- Holds the outboard bearing of a crawler's sprocket shaft, so that the track's pull doesn't bend the shaft at the gearbox.
- Datum: the gearbox's output flange face, 160 mm across, with a recess 110 mm wide and 5 mm deep. Four 11 mm through-holes lie on a 130 mm circle.
- The bearing is a sealed 6206 (30 × 62 × 16 mm). Its outer face lies 81 mm from the datum, where the sprocket's hub begins.
- A 36 mm shaft turns inside.
- Radial load on the bearing: 8 kN, always in much the same direction.
- From 25 mm out, rollers and track leave a free radius of 80 mm about the axis.
- Slurry all round.
- 240 needed a year.

The bearing must line up with the gearbox, so a 4 mm spigot, 109.96 mm across, centres the housing in the flange's recess. Four 11 mm holes through a 12 mm flange match the gearbox.

From there an 80 mm neck reaches out to 81 mm. Its bore is 50 mm, which clears the shaft by 7 mm all round, and opens at the end to a seat 61.98 mm across and 16 mm deep. The step behind the seat locates the outer ring. The load doesn't rotate, so that ring needs only a light grip.

The neck's root is 61 mm from the bearing's middle: 8 kN × 61 = 488 N m on 42,600 mm³, or 11 MPa. Aluminium is ample at that stress and quick to turn from bar. The spigot is cut first, then the part is held in bored soft jaws for the seat. Cement slurry slowly attacks aluminium, so it should be washed off after use.

CAD program (FreeCAD, mm):

```python
"""Bearing housing."""

import math
import FreeCAD as App
import Part
from FreeCAD import Vector

CLEAR = {3: 3.4, 4: 4.5, 5: 5.5, 6: 6.6, 8: 9, 10: 11, 12: 13, 16: 17.5}
SLIP = 0.04
RING_GRIP = 0.02
FLANGE_D = 160
FLANGE_PCD = 130
FLANGE_SPIGOT = 110
FLANGE_T = 12
OUTER_BEARING = (30, 62, 16)  # 6206
HOUSING_L, HOUSING_D = 81, 80


def polar(r, degrees, centre=(0, 0)):
    return centre[0] + r * math.cos(math.radians(degrees)), centre[1] + r * math.sin(math.radians(degrees))


def ring_of(pcd, count, first=0):
    return [polar(pcd / 2, first + k * 360 / count) for k in range(count)]


def chamfered(profile):
    """A half section (r, z); a third number breaks that corner."""
    points = []
    for before, point, after in zip([profile[-1], *profile], profile, [*profile[1:], profile[0]]):
        corner = Vector(point[0], 0, point[1])
        if len(point) == 2:
            points.append(corner)
        else:
            for other in (before, after):
                along = Vector(other[0], 0, other[1]) - corner
                points.append(corner + along * (point[2] / along.Length))
    return points


def turned(profile):
    """A body of revolution about z."""
    points = chamfered(profile)
    face = Part.Face(Part.makePolygon(points + [points[0]]))
    return face.revolve(Vector(0, 0, 0), Vector(0, 0, 1), 360)


HOUSING_BOLTS = ring_of(FLANGE_PCD, 4, 45)

race, width = OUTER_BEARING[1] - RING_GRIP, OUTER_BEARING[2]
spigot, neck = (FLANGE_SPIGOT - SLIP) / 2, HOUSING_D / 2
part = turned([(25, -4, 1), (spigot, -4, 1), (spigot, 0), (FLANGE_D / 2, 0, 1), (FLANGE_D / 2, FLANGE_T, 1), (neck, FLANGE_T, 4), (neck, HOUSING_L, 1), (race / 2, HOUSING_L, 0.5), (race / 2, HOUSING_L - width), (25, HOUSING_L - width)])
holes = [Part.makeCylinder(CLEAR[10] / 2, FLANGE_T + 2, Vector(x, y, -1)) for x, y in HOUSING_BOLTS]

result = part.cut(holes)
Part.show(result)
```
